We need a removable front for a welded steel box that holds 600 V terminals, in a dry room. An electrician takes it off with a spanner to reach the cables.

Datum is the middle of the box's outline, 480 x 242 mm; the front rim's lower edge lies 1.5 mm inside it. Four M5 screws hold the cover. Their nuts sit in the rim 229 mm left and right of the middle, at 100.75 mm above and 99.25 mm below it. Being welded, the box may put them some tenths of a millimetre out.

The screws have toothed flanges, 11.8 mm across, which must bite on the cover to earth it. The cover should also overlap the rim's sides, so that no straight gap leads to live parts. It may reach 10 mm beyond the rim on each side and 15 mm back along it. Quantity: 1,500 a year.

The overlap calls for a pan, and at 1,500 a year it is punched and bent from 1.5 mm S235, then powder coated. No drawing die is needed.

The pan is 488 x 250 mm outside with 12 mm lips. That leaves 2.5 mm between lip and rim at the top and sides and 4 mm at the bottom, enough for a welded box that is slightly out of square. The lips also stiffen the large flat face. They stop 3 mm short of the corners, which stay open and need no welding.

The four holes are 6.6 mm for M5 screws, which gives 0.8 mm of shift in any direction for the nuts' position. The 11.8 mm flanges still cover the holes with at least 1.8 mm of metal all round for their teeth.

CAD program (OpenSCAD, mm):

```openscad
// Cover.

$fn = 96;

LENGTH = 480;
HEIGHT = 242;
T = 1.5;  // sheet of the box, and its inside bend radius
COVER_GAP = 2.5;
COVER_LIP = 12;
COVER_SCREW_IN = 11;
COVER_SCREW_PITCH = 200;
LIFT = COVER_GAP + T;  // the cover reaches this far past the box's outline on each side
END_H = HEIGHT - 3 * T;
END_Z = 2 * T + END_H / 2;
CLEAR = 6.6;
eps = 0.01;

// Rectangle standing on y = 0 with its two lower corners rounded
module trough(width, height, r) {
    hull() {
        for (x = [r - width / 2, width / 2 - r])
            translate([x, r]) circle(r);
        translate([-width / 2, r]) square([width, height - r]);
    }
}

// Section of bent sheet, open at the top, with inside radius r
module bent(across, lip, t, r) {
    difference() {
        trough(across, lip, r + t);
        translate([0, t]) trough(across - 2 * t, lip - t + eps, r);
    }
}

// Sheet on z = 0 with four flanges folded up and notched corners.
module pan(width, height, lip) {
    rotate([90, 0, 0])
        linear_extrude(height - 4 * T, center = true)
            bent(width, lip, T, T);
    rotate([90, 0, 90])
        linear_extrude(width - 4 * T, center = true)
            bent(height, lip, T, T);
}

difference() {
    pan(LENGTH + 2 * LIFT, HEIGHT + 2 * LIFT, COVER_LIP);
    for (x = [-1, 1], y = [-1, 1])
        translate([x * (LENGTH / 2 - COVER_SCREW_IN),
                   END_Z - HEIGHT / 2 + y * COVER_SCREW_PITCH / 2, -eps])
            cylinder(h = T + 2 * eps, d = CLEAR);  // oversize for M5, as the box is welded
}
```
